Near the outlet of a turbomolecular pump the fixed blade rows are short and shallow. This part is one half of such a row, and two identical halves close around a one-piece rotor from the sides. Its seat on the spacer ring below is the height datum.

- Clamped at its edge between two spacers of 324 mm bore. The lower seat is 330.9 mm across; the upper spacer surrounds the edge with a 331 mm recess and is made to suit its thickness.
- Rotor hub 184 mm across; rotor rows end at −1.5 mm and begin again at 6.5 mm. The rotor can drop 0.2 mm.
- Rotor turns anticlockwise from above, its blades' upper edges leading.
- Must clear the rotor with 35 mbar across the row.
- Should absorb heat radiated by the rotor, which reaches 120 °C.
- Corrosive gas at low pressure.
- 600 a year; special tooling must pay for itself within a year.

With 600 identical halves a year and blades under 5 mm high, sheet metal replaces milling. A laser cuts 1 mm aluminium 5052-H32, and one press stroke raises all 28 blades to 18°. This alloy takes the bend, whose inside radius is one thickness.

Each blade stays joined along one edge to a spoke 3.6 mm wide. A 1.2 mm slit frees its other sides. The blades are 57.6 mm long and widen outward, so they rise from about 2.8 mm near the hub to 4.8 mm near the rim. That stays clear of the rotor row at 6.5 mm.

The half has room for 29 blades. One place is given up to leave a plain strip at each end, so the split cuts no blade.

The windows stop at a radius of about 160 mm, which leaves a flat rim for the spacers to pinch. At 35 mbar the half carries 3,500 Pa × 0.0273 m² = 96 N; its clearance then is an estimate to be tested. Black nickel absorbs the rotor's heat.

The model, in CadQuery:

```python
"""Stator half 5."""

from math import radians, tan
import cadquery as cq

ROTOR_ROOT = 92
ANGLE, BLADES, THICK, ROOT = 18, 58, 1, 100  # blade places in the full row of two halves; radius where the windows begin
STATOR_D, HUB_GAP, SPLIT = 330.6, 2, 0.2  # rim; gap to the rotor's hub; half the gap between halves
WINDOW_R, SPOKE_W, SLIT, BEND_K = 160, 3.6, 1.2, 0.38  # a pressed blade is bent up from a spoke
PITCH = 360 / BLADES


def bend_allowance():
    return radians(ANGLE) * (1 + BEND_K) * THICK


def window(inset=0):
    """The window beside a spoke whose edge is the x axis; with an inset, the blade that is left in it."""
    ends = (ROOT + inset, WINDOW_R - inset)
    bend = bend_allowance() if inset else 0
    return [(x, 0) for x in ends[::-1]] + [(x, SPOKE_W + inset + bend - x * tan(radians(PITCH))) for x in ends]


def half_ring():
    half = cq.Workplane("XY").box(STATOR_D, STATOR_D, THICK, centered=(True, False, False)).translate((0, SPLIT, 0))
    return (
        cq.Workplane("XY")
        .circle(STATOR_D / 2)
        .circle(ROTOR_ROOT + HUB_GAP)
        .extrude(THICK)
        .intersect(half)
    )


def pressed_blade():
    hinge = 2 * THICK  # the bend's radius is one thickness
    start, end = ROOT + SLIT, WINDOW_R - SLIT
    tab = (
        cq.Workplane("XY")
        .polyline(window(SLIT))
        .close()
        .extrude(THICK)
        .rotate((0, 0, hinge), (-1, 0, hinge), ANGLE)
    )
    bend = (
        cq.Workplane("XZ")
        .moveTo((start + end) / 2, THICK / 2)
        .rect(end - start, THICK)
        .revolve(ANGLE, (0, hinge), (-1, hinge))
    )
    return bend.union(tab)


def pressed_half():
    spokes = cq.Workplane("XY").polarArray(0, 1.5 * PITCH, PITCH, BLADES // 2 - 1, fill=False)
    opening = cq.Workplane("XY").polyline(window()).close().extrude(THICK).val()
    blade = pressed_blade().val()
    return (
        half_ring()
        .cut(spokes.eachpoint(lambda loc: opening.moved(loc)))
        .union(spokes.eachpoint(lambda loc: blade.moved(loc)))
    )


result = pressed_half()
```
